Inside a painting robot's forearm a long steel tube carries the roll motion. Design the end piece that joins it to the reducer. Distances run forward from the reducer's output face, in mm.

The output is 70 across, with a recess of 36, 4 deep, and eight M5 threads on 54. The tube is 35 outside and 27 inside, of weldable steel; it starts at 48 and is joined for good. A thin cable guard, 20 outside and 17 inside, comes from the reducer's side and ends at 14, bonded in. A 10 mm cable bundle runs through everything and twists by ±190°.

Room: 73 across up to 26, then 66. The torque reverses, at 96 N m in work and about 130 N m when the brake drops in, and the tube's far end must run true about 860 mm away. We make 300 a year.

The piece has to centre on the output, carry the tube and let cables through. It is round throughout, so it is turned from bar. S355 welds to the tube without preheating at this size.

A 36 mm spigot, 3 mm long, centres it in the recess. The flange is 66 mm across and 8 mm thick; at a brake stop each of the eight M5 screws shares 130 / (8 × 0.027) = 602 N, which friction carries. The hub behind it is 35 mm, like the tube, and leaves about 5 mm beside the screw heads.

The hub runs on to 48 mm, which keeps the weld 40 mm from the flange. A 26.7 mm spigot, 12 mm long, lines up the tube before welding. It has 0.3 mm of play and can't keep the far end true by itself: if the weld shrinks 0.1 mm more on one side of the 35 mm joint, that end moves 812 × 0.1 / 35 = 2.3 mm. So the shaft is straightened after welding, with its run-out measured from the flange's face and the 36 mm spigot. The bore steps from 20.1 to 18 mm at 14, a shoulder for the guard. It flares at the far end, so that no edge cuts the cables.

The model, in CadQuery:

```python
"""Torque flange."""

import cadquery as cq

CLEARANCE = {5: 5.5}  # ISO 273, medium
EDGE = 0.5
SLIP = 0.04  # comes off each shaft or spigot that is pushed into its seat
TORQUE_D = 35
TORQUE_HUB = 48
TORQUE_SPIGOT = (26.7, 12)

centring_r = (36 - SLIP) / 2
flange_r = 66 / 2
hub_r = TORQUE_D / 2
spigot_r = TORQUE_SPIGOT[0] / 2
top = TORQUE_HUB + TORQUE_SPIGOT[1]

# (radius, z) corners of the turned section, with its chamfers
profile = [
    (centring_r - EDGE, -3),
    (centring_r, -3 + EDGE),
    (centring_r, 0),
    (flange_r - EDGE, 0),
    (flange_r, EDGE),
    (flange_r, 8 - EDGE),
    (flange_r - EDGE, 8),
    (hub_r, 8),
    (hub_r, TORQUE_HUB - EDGE),
    (hub_r - EDGE, TORQUE_HUB),
    (spigot_r, TORQUE_HUB),
    (spigot_r, top),
    (12, top),
    (18 / 2, TORQUE_HUB + 2),
    (18 / 2, 14),
    (20.1 / 2, 14),
    (20.1 / 2, -3 + EDGE),
    (20.1 / 2 + EDGE, -3),
]

part = cq.Workplane("XZ").polyline(profile).close().revolve(360, (0, 0, 0), (0, 1, 0))

# Flange holes
holes = cq.Workplane("XY").polarArray(54 / 2, 22.5, 360, 8).circle(CLEARANCE[5] / 2).extrude(8)

result = part.cut(holes)
```
